A gas-loaded cylinder helps lift a robot's arm. It swings on a pivot that sticks out of one side of an iron casting. Measure from the casting's face.
- The casting offers a 44 mm bore, 95 mm deep, in a boss about 80 mm across. An M10 set screw reaches the bore 65 mm down.
- The cylinder's eye is 68 mm wide, with a 1 mm thrust washer on each side. Its needle rollers have no inner ring and need a 45 mm track.
- A cap with four M8 screws on a 26 mm circle keeps the eye on.
- The cylinder pulls with up to 40 kN, 35 mm out from the face, and swings a few degrees at every move.
- The pivot must never work loose, in dust and vibration. One per robot, 450 a year.

A pin held at one end works loose if its seat opens under load. The pull makes 40,000 / (44 × 95) = 10 MPa plus 50 from tilting, about 60 MPa at the mouth. So I shrink the pin in with 0.08 mm of interference, nominally some 110 MPa, and the seat stays closed.

The second guard is a groove, 38 mm across and 10.4 wide, 65 mm down, in which the set screw stands. At the face, 40 kN × 35 mm on 44 mm gives 167 MPa of bending. It still grows until the seat has taken up the whole pull, about 18 mm in: 1.74 kN m there gives 208 MPa, comfortable for 42CrMo4.

Outside the casting the pin grows to 44.97 mm for the needles. That track is induction hardened and ground, since the rollers run straight on it. It ends at 70.2 mm: eye, two washers and 0.2 of play, so the cap can be tightened without pinching the eye. Four M8 threads lie in the end.

The model, in build123d:

```python
"""Rear pin."""

from collections import namedtuple
from functools import cache
from math import cos, radians, sin
from build123d import *

Holes = namedtuple("Holes", "name at spots d depth kind sink pitch", defaults=("drill", None, None))
Seat = namedtuple("Seat", "name at d depth cored above lead length wide", defaults=(0, 0, 0, 0, 0))


def up(z):
    return Pos(0, 0, z)


def polar(radius, angle, centre=(0, 0)):
    return (centre[0] + radius * cos(radians(angle)), centre[1] + radius * sin(radians(angle)))


def bolt_circle(count, d, first=0):
    return [polar(d / 2, first + 360 * k / count) for k in range(count)]


PITCH = {3: 0.5, 4: 0.7, 5: 0.8, 6: 1, 8: 1.25, 10: 1.5, 12: 1.75, 16: 2, 18: 2.5, 20: 2.5, 24: 3}
END_PLAY = 0.2
PIN_D, REAR_PIN_SEAT, REAR_PIN_DEEP, REAR_PIN_TIGHT = 45, 44, 95, 0.08
PIN_GROOVE_D, PIN_GROOVE_AT, PIN_GROOVE_WIDE = 38, 65, 10.4
REAR_CAP_BOLTS = bolt_circle(4, 26, 45)
WASHER_THICK = 1
CYLINDER_D = 68
REAR_PIN_OUT = CYLINDER_D + 2 * WASHER_THICK + END_PLAY
REAR_PIN_FIT, PIN_GROOVE = REAR_PIN_SEAT + REAR_PIN_TIGHT, [side * PIN_GROOVE_WIDE / 2 - PIN_GROOVE_AT for side in (-1, 1)]
REAR_PIN = [(0, -REAR_PIN_DEEP), (REAR_PIN_FIT, -REAR_PIN_DEEP, -2), (REAR_PIN_FIT, PIN_GROOVE[0]), *[(PIN_GROOVE_D, z) for z in PIN_GROOVE], (REAR_PIN_FIT, PIN_GROOVE[1]),
            (REAR_PIN_FIT, -1), (PIN_D - 0.03, 1), (PIN_D - 0.03, REAR_PIN_OUT, -1), (0, REAR_PIN_OUT)]
REAR_PIN_HOLES = Holes("cap screws", up(REAR_PIN_OUT), REAR_CAP_BOLTS, 8, 16, "tap")


def outline(corners, plane=Plane.XY):
    """A polygon with rounded or chamfered corners."""
    with BuildSketch(plane) as sketch:
        Polygon(*[corner[:2] for corner in corners], align=None)
        for u, v, size in [corner for corner in corners if len(corner) == 3]:
            vertex = sketch.vertices().sort_by_distance((u, v, 0))[0]
            if size > 0:
                fillet(vertex, size)
            else:
                chamfer(vertex, -size)
    return sketch.sketch


def half_section(profile):
    return outline([(d / 2, *rest) for d, *rest in profile], Plane.XZ)


def turned(profile):
    with BuildPart() as body:
        revolve(half_section(profile), Axis.Z)
    return body.part


def machine(*features):
    """Cuts seats and holes into the part that is being built."""
    cutters = [seat.at * seat_cutter(seat) for seat in features if isinstance(seat, Seat)]
    for holes in [holes for holes in features if isinstance(holes, Holes)]:
        cutters += [holes.at * Pos(*spot) for spot in holes.spots] * hole_cutter(holes)
    add(cutters, mode=Mode.SUBTRACT)


def seat_cutter(seat):
    if seat.length:
        with BuildPart() as cutter:
            with BuildSketch(Plane.XY.offset(-seat.depth)):
                if seat.wide:
                    RectangleRounded(seat.length + seat.d, seat.wide + seat.d, seat.d / 2)
                else:
                    SlotCenterToCenter(seat.length, seat.d)
            extrude(amount=seat.depth + seat.above)
        return cutter.part
    mouth = [(seat.d, -seat.lead), (seat.d + 2 * seat.lead, 0)] if seat.lead else [(seat.d, seat.above)]
    return turned([(0, -seat.depth), (seat.d, -seat.depth), *mouth, (0, seat.above)])


def thread_pitch(holes):
    return holes.pitch or PITCH.get(holes.d, 0)


def core_depth(holes):
    """How deep the drill goes ahead of a tap or reamer."""
    return holes.depth + {"tap": 3 * thread_pitch(holes), "ream": 2}.get(holes.kind, 0)


def core_size(holes):
    return round(holes.d - thread_pitch(holes), 1) if "tap" in holes.kind else holes.d - 0.2 * ("ream" in holes.kind)


def hole_cutter(holes):
    tip = [(core_size(holes), -core_depth(holes)), (core_size(holes), -holes.depth)] if holes.kind in ("tap", "ream") else []
    mouth = [(holes.d, -holes.sink[1]), (holes.sink[0], -holes.sink[1]), (holes.sink[0], 0)] if holes.sink else [(holes.d, 0)]
    return turned([(0, -core_depth(holes)), *tip, (holes.d, -holes.depth), *mouth, (0, 0)])


def turned_and_drilled(profile, *features):
    with BuildPart() as piece:
        revolve(half_section(profile), Axis.Z)
        machine(*features)
    return piece.part


@cache
def make_rear_pin():
    return turned_and_drilled(REAR_PIN, REAR_PIN_HOLES)


result = make_rear_pin()
```
